At each front corner of a driverless forklift, a safety scanner looks out through a slot under a level plate. This part shuts the inner end of that slot, between a caster's guard and the skirt. Measure x outward from the guard's end, y forward from the guard's outer face, and z down from the level plate. The guard hangs to z = 100. The skirt's inner face lies at y = 41.0 where x = 2 and at y = 40.6 where x = 5, and the skirt ends at x = 5.4. The part carries no load beyond dirt and the odd knock, indoors. We need 400 a year.

The job is to fill a gap, so a flat rectangle is enough: 39.5 mm forward and 100 mm down, level with the guard's lower edge. Guard and skirt are bent and welded sheet, and can each stand 0.5 mm out of place. A length of 40.5 mm would leave only 0.1 mm to the skirt at the tighter corner, and could foul it by 0.9 mm. With 39.5 mm there are 1.1 mm at that corner, and still 0.1 mm at worst. The slit that this leaves, 2.5 mm at its widest, is closed with seam sealer before painting. The sheet is welded to the level plate above.

Between the guard's end and the skirt's end there are only 5.4 mm. A 3 mm sheet fits there with room to shift it, and is stiff enough for knocks. S235 welds easily, and laser cutting gives the outline in one step with no bend and no hole. It is painted black once it is welded in.

The part in build123d (millimetres):

```python
"""Slot end."""

from functools import cache
from build123d import *

GUARD_T = 3
GUARD_H = 100
SLOT_END_L = 39.5  # 1.1 short of the skirt, as bent and welded sheets scatter; sealer closes the slit


def outline(points):
    """A closed sketch through (x, y) or (x, y, corner radius)."""
    with BuildSketch() as sketch:
        Polygon(*[p[:2] for p in points], align=None)
        for p in points:
            if len(p) > 2:
                fillet(sketch.vertices().sort_by_distance((p[0], p[1], 0))[0], p[2])
    return sketch.sketch


def rectangle(x0, x1, y0, y1, r=0):
    return outline([(x, y, r) if r else (x, y) for x, y in ((x0, y0), (x1, y0), (x1, y1), (x0, y1))])


@cache
def make_slot_end():
    """Closes the scanner's slot between the caster's guard and the skirt.

    The origin lies on the guard's outer face, under the level plate: forward is -x, down is -y, and z runs through the sheet."""
    with BuildPart() as part:
        with BuildSketch():
            add(rectangle(-SLOT_END_L, 0, -GUARD_H, 0))
        extrude(amount=GUARD_T)
    return part.part


result = make_slot_end()
```
